A painter turns this part with two fingers, often in gloves, to set how wide a small spray gun's fan is. It sits on a brass spindle, 6.7 mm across, with two flats 5.5 mm apart that run 2.8 mm back from the end, and an M3 hole in that end with 5 mm of thread. From the spindle's end, the fixed housing behind lies only 2.85 mm away when the valve is shut, and 3 mm further when it is fully open. Expect 0.3 N m when someone forces it shut, paint mist and thinner, and 60,000 pieces a year.

The flats ask for a shaped socket, which a lathe can't cut but a die gives free. Zinc die casting makes socket, grip and screw seat in one shot, and chrome stands up to thinner.

The socket is 5.7 mm across its flats, 0.1 mm clear on each side, and 2.6 mm deep. The spindle's flats are longer, so the knob bottoms on the spindle's end and still clears the housing by 0.25 mm when shut. Forced with 0.3 N m, the corners of the flats press with about 300/3.8 = 80 N, which zinc bears easily.

Outside it is 12 mm across and 4.6 mm high, with twelve scallops for the fingers and 3 degrees of draft. That leaves a 2 mm floor over the socket, enough to sink a countersunk M3 head flush. A 6 mm screw then has about 4 mm in the spindle.

The model, in CadQuery:

```python
"""Fan knob. z = 0 is the socket's open mouth, which faces the housing; the spindle's end sits at z = 2.6, and the screw goes in from the top."""

import cadquery as cq

FAN_SPINDLE_D = 6.7
FLATS = 5.5
FAN_KNOB_D, FAN_KNOB_HEIGHT, FAN_SOCKET = 12, 4.6, 2.6


def fan_socket():
    flats = cq.Workplane("XY").rect(FLATS + 0.2, 8).extrude(FAN_SOCKET)
    return (
        cq.Workplane("XY")
        .circle(FAN_SPINDLE_D / 2 + 0.1)
        .extrude(FAN_SOCKET)
        .intersect(flats)
    )


profile = (
    cq.Sketch()
    .circle(FAN_KNOB_D / 2)
    .parray(FAN_KNOB_D / 2 + 0.4, 15, 360, 12)
    .circle(0.9, mode="s")
    .reset()
    .clean()
)

knob = (
    cq.Workplane("XY")
    .placeSketch(profile)
    .extrude(FAN_KNOB_HEIGHT, taper=3)
    .cut(fan_socket())
    .faces(">Z")
    .workplane(origin=(0, 0, FAN_KNOB_HEIGHT))
    .cskHole(2 * 1.7, 2 * 3.36, 90)
)

result = knob
```
